In a two-axis camera gimbal, this arm turns with the roll motor and carries the pitch motor's bracket at its end.

Datum: roll axis at the face of the motor's bell, x toward the bracket. The bell has a 4.95 mm spigot, 1.5 mm high, and four M2 threads on a 12 mm circle, on the x and y axes. The bracket has a groove 4.1 mm wide and 1 mm deep, whose floor is at x = 36.5, and two M2 screws along x at y = ±8, 2 mm from the bell's face.

A fixed 3 mm pin stands 18.5 mm from the axis, 68.4 degrees up from x when level. The arm must meet it after 30 degrees either way. Three thin cables need tying near x = 21.

The load is 4 N at 3 g, 33 mm ahead of the arm. Low inertia helps; 120 a year.

The groove asks for a 4 mm arm, milled flat from aluminium 6061-T6 in two set-ups. The end's threads are then tapped in a jig.

A 26 mm hub seats on the bell. A 5 mm bore with a small lead-in centres it on the spigot, and the screws are countersunk.

A 20 x 11 mm window splits the arm into two bars 4.5 mm high. It saves inertia and lets a cable tie round the upper bar. The load twists the arm by 4 x 33 = 132 N mm. The bars, 15.5 mm apart, take that as 8.5 N each and bend to about 7 MPa.

The end widens to 25 mm for a long seat in the groove. Its M2 threads, 6 mm deep, run into the bars beside the window.

The upper flank meets the stop pin at one end of travel. A 4 mm lug on the hub, 109 degrees from the arm, meets it at the other.

The model, in CadQuery:

```python
"""Roll arm. Flat on xy with the roll axis at the origin; the motor's bell lies against z = 0."""

import math
import cadquery as cq

M2_CLEAR = 2.4
M2_SINK_D = 4.5
ROLL_X = -6
ROLL_RANGE = [-30, 30]
ROLL_PIN = (3, 20)
ROLL_PIN_R = 18.5
STOP_LUG_W, STOP_LUG_R = 4, 20.5
GM_BELL_PCD = 12
GM_BELL_HOLES = [(x * GM_BELL_PCD / 2, y * GM_BELL_PCD / 2) for x, y in ((1, 0), (0, 1), (-1, 0), (0, -1))]
PILOT_BORE, PILOT_LEAD = 5, 0.3  # takes the spigot of a gimbal motor's bell
ROLL_ARM_T = 4
HUB_R = 13
BAR_HALF, WINDOW_HALF, POST_HALF, POST_W = 10, 5.5, 12.5, 7
PITCH_ARM_X = 29.5
GROOVE = 1
ARM_SCREW_PITCH = 16
END_TAP, END_DRILL = 6, 7.5  # depths of the threads in the arm's end, and of their drilled holes
MILL_R = 2  # inside corners are rounded to twice this

ARM_REACH = PITCH_ARM_X + GROOVE - ROLL_X  # roll axis to the roll arm's end


def pin_gap(half, pin, radius):
    """The angle between an arm and a stop pin that touches its flank."""
    return math.degrees(math.asin((half + pin[0] / 2) / radius))


ROLL_PIN_ANGLE = pin_gap(BAR_HALF, ROLL_PIN, ROLL_PIN_R) - ROLL_RANGE[0]  # each from its arm
ROLL_LUG_ANGLE = ROLL_PIN_ANGLE + ROLL_RANGE[1] + pin_gap(STOP_LUG_W / 2, ROLL_PIN, ROLL_PIN_R)


def hub(radius, angle):
    """A round hub with its stop lug."""
    lug = (
        cq.Workplane("XY")
        .box(STOP_LUG_R, STOP_LUG_W, ROLL_ARM_T, centered=(False, True, False))
        .edges("|Z and >X")
        .fillet(1)
        .rotate((0, 0, 0), (0, 0, 1), angle)
    )
    return cq.Workplane("XY").circle(radius).extrude(ROLL_ARM_T).union(lug)


flare = ARM_REACH - POST_W
bar = (
    cq.Workplane("XY")
    .polyline([(0, -BAR_HALF), (flare - 4, -BAR_HALF), (flare, -POST_HALF), (ARM_REACH, -POST_HALF),
               (ARM_REACH, POST_HALF), (flare, POST_HALF), (flare - 4, BAR_HALF), (0, BAR_HALF)])
    .close()
    .extrude(ROLL_ARM_T)
)
window = (
    cq.Workplane("XY")
    .center((HUB_R + ARM_REACH - POST_W / 2) / 2 - 1, 0)
    .rect(ARM_REACH - POST_W / 2 - HUB_R, 2 * WINDOW_HALF)
    .extrude(ROLL_ARM_T)
    .edges("|Z")
    .fillet(2 * MILL_R)
)

# every upright corner but those of the arm's end and the lug's tip
arm = (
    hub(HUB_R, ROLL_LUG_ANGLE)
    .union(bar)
    .edges("|Z")
    .filter(lambda e: e.Center().x < ARM_REACH - 1 and e.Center().y < HUB_R)
    .fillet(2 * MILL_R)
    .cut(window)
)

arm = (
    arm.faces("<Z").workplane(origin=(0, 0, 0))
    .cskHole(PILOT_BORE, PILOT_BORE + 2 * PILOT_LEAD, 90)
    .faces(">Z").workplane(origin=(0, 0, ROLL_ARM_T))
    .pushPoints(GM_BELL_HOLES)
    .cskHole(M2_CLEAR, M2_SINK_D, 90)
)

end_screws = [(y * ARM_SCREW_PITCH / 2, 0) for y in (-1, 1)]
arm = (
    arm.faces(">X").workplane(origin=(ARM_REACH, 0, ROLL_ARM_T / 2))
    .pushPoints(end_screws)
    .hole(2, END_TAP)  # M2
    .faces(">X").workplane(origin=(ARM_REACH, 0, ROLL_ARM_T / 2))
    .pushPoints(end_screws)
    .hole(1.6, END_DRILL)
)

result = arm
```
